Design the upper handle of a garlic press. The palm pushes it down and it drives the press through a cross pin.

Datum: main pivot; x rearward along the lower handle, z up, shut.

- Turns 98° with two rivets at the datum, each with a 5.5 mm tail fixed in the piece; 710 N each.
- Cross pin at x = 21.3, z = 20.3: 4.9 mm on the near side; a 4 mm tail, fixed, on the far side. Two links between the sides pull it forward with 1,400 N in all.
- Straddles a frame and links 26 mm wide, guided by them.
- Lower handle: 20 mm tube centred on z = −2.5, from x = 43.5 to 168.5.
- Palm force: 200 N downward at x = 130, with the palm at about z = 27.
- The front must stay open above the chamber, where the links and shoe swing out.
- Dishwasher; comfortable in a bare hand.
- 100,000 a year.

A channel gives a broad back for the palm and two cheeks for the pins, all from one 1.5 mm blank of stainless steel 304. It is pressed, trimmed and then pierced through both cheeks in line.

It is 29.6 mm wide outside, so each cheek runs 0.3 mm off the frame. The long edges have a 3 mm inner radius, twice the sheet.

The back falls from a hump over the frame to a waist at x = 76, then rises to the palm. At the waist the channel is about 15 mm deep and carries 200 N × 54 mm at about 70 MPa. The step where the back begins is worse, at an estimated 220 MPa, and needs a load test.

In front only the deep cheeks continue, which leaves the links free to swing out. The pivot holes are 5.5 mm. The cross pin's holes are 5 mm near and 4 mm far, so its shoulder seats on the far cheek. Each cheek has two dents in its outer edge.

The model, in FreeCAD:

```python
"""Lever."""

import math

import FreeCAD as App
import Part
from FreeCAD import Vector


def sind(angle):
    return math.sin(math.radians(angle))


def cosd(angle):
    return math.cos(math.radians(angle))


def turned(corner, angle):
    x, z = corner
    return x * cosd(angle) - z * sind(angle), x * sind(angle) + z * cosd(angle)


HANDLE_ANGLE = 28.5
SIDE_GAP = 0.3
PIVOT_TAIL_D = 5.5
PIN_D = 5
PIN_TAIL_D = 4
PIN_LEVEL = (9, 28)
PIN_AT = turned(PIN_LEVEL, -HANDLE_ANGLE)
CHAMBER_W, PLATE_T = 21, 2.5
FRAME_W = CHAMBER_W + 2 * PLATE_T
LEVER_T, BACK_R = 1.5, 4.5
LEVER_W = FRAME_W + 2 * (SIDE_GAP + LEVER_T)
HUMP, WAIST, PALM = (42, 30.5, 150), (76, 18.5, 35), (130, 27, 1000)
BACK = [(-26, 40.5, 0), HUMP, WAIST, PALM, (176, 35, 0)]
CHEEK = [(27, 42, 0), (19, 30.5, 2.5), (5, 31, 24), (-14, 15, 60), (-22, 1.5, 4.5), (-4, -9, 3),  # head
         (35, 4.5, 50), (100, 5, 1500), (170, 8, 4), (170.5, 23.5, 30), (169, 31, 5), (158, 42, 0)]  # grip
DENTS, DENT_R, DENT_OFF = [(-12.6, -6.8), (17.2, -4.3)], 4, 2.5  # coined into the outer edge of each cheek
DENT_CENTRES = [(x, side * (LEVER_W / 2 + DENT_OFF), z) for side in (-1, 1) for x, z in DENTS]


def outline(y, corners):
    """A closed outline through (x, z, radius) corners, starting at a sharp one."""
    points = [Vector(x, y, z) for x, z, radius in corners]
    radii = [radius for x, z, radius in corners]
    edges = []
    last = points[0]
    for before, corner, after, radius in zip(points, points[1:], points[2:] + points[:1], radii[1:]):
        if not radius:
            edges.append(Part.LineSegment(last, corner).toShape())
            last = corner
            continue
        back = (before - corner).normalize()
        ahead = (after - corner).normalize()
        half_angle = back.getAngle(ahead) / 2
        reach = radius / math.tan(half_angle)
        start, end = corner + back * reach, corner + ahead * reach
        middle = corner + (back + ahead).normalize() * (radius / math.sin(half_angle) - radius)
        edges.append(Part.LineSegment(last, start).toShape())
        edges.append(Part.Arc(start, middle, end).toShape())
        last = end
    edges.append(Part.LineSegment(last, points[0]).toShape())
    return Part.Face(Part.Wire(edges))


def lever_form(inset, skirt=-20):
    """The solid under the lever's back, inset from its outer skin."""
    half_w = LEVER_W / 2 - inset
    profile = outline(-half_w, [*BACK, (BACK[-1][0], skirt, 0), (BACK[0][0], skirt, 0)])
    if inset:
        profile = profile.makeOffset2D(-inset)
    form = profile.extrude(Vector(0, 2 * half_w, 0))
    # only the edges along the back run in both x and z
    back_edges = [e for e in form.Edges if e.BoundBox.XLength > 1 and e.BoundBox.ZLength > 1]
    return form.makeFillet(BACK_R - inset, back_edges)


pin_x, pin_z = PIN_AT
pin_centre = Vector(pin_x, 0, pin_z)

cheeks = outline(-LEVER_W, CHEEK).extrude(Vector(0, 2 * LEVER_W, 0))
pivot_hole = Part.makeCylinder(PIVOT_TAIL_D / 2, 2 * LEVER_W, Vector(0, -LEVER_W, 0), Vector(0, 1, 0))
pin_tail_hole = Part.makeCylinder(PIN_TAIL_D / 2, LEVER_W, pin_centre, Vector(0, 1, 0))
pin_hole = Part.makeCylinder(PIN_D / 2, LEVER_W, pin_centre, Vector(0, -1, 0))
dents = [Part.makeSphere(DENT_R, Vector(*centre)) for centre in DENT_CENTRES]

shell = lever_form(0).cut(lever_form(LEVER_T))
result = shell.common(cheeks).cut([pivot_hole, pin_tail_hole, pin_hole, *dents])
Part.show(result)
```
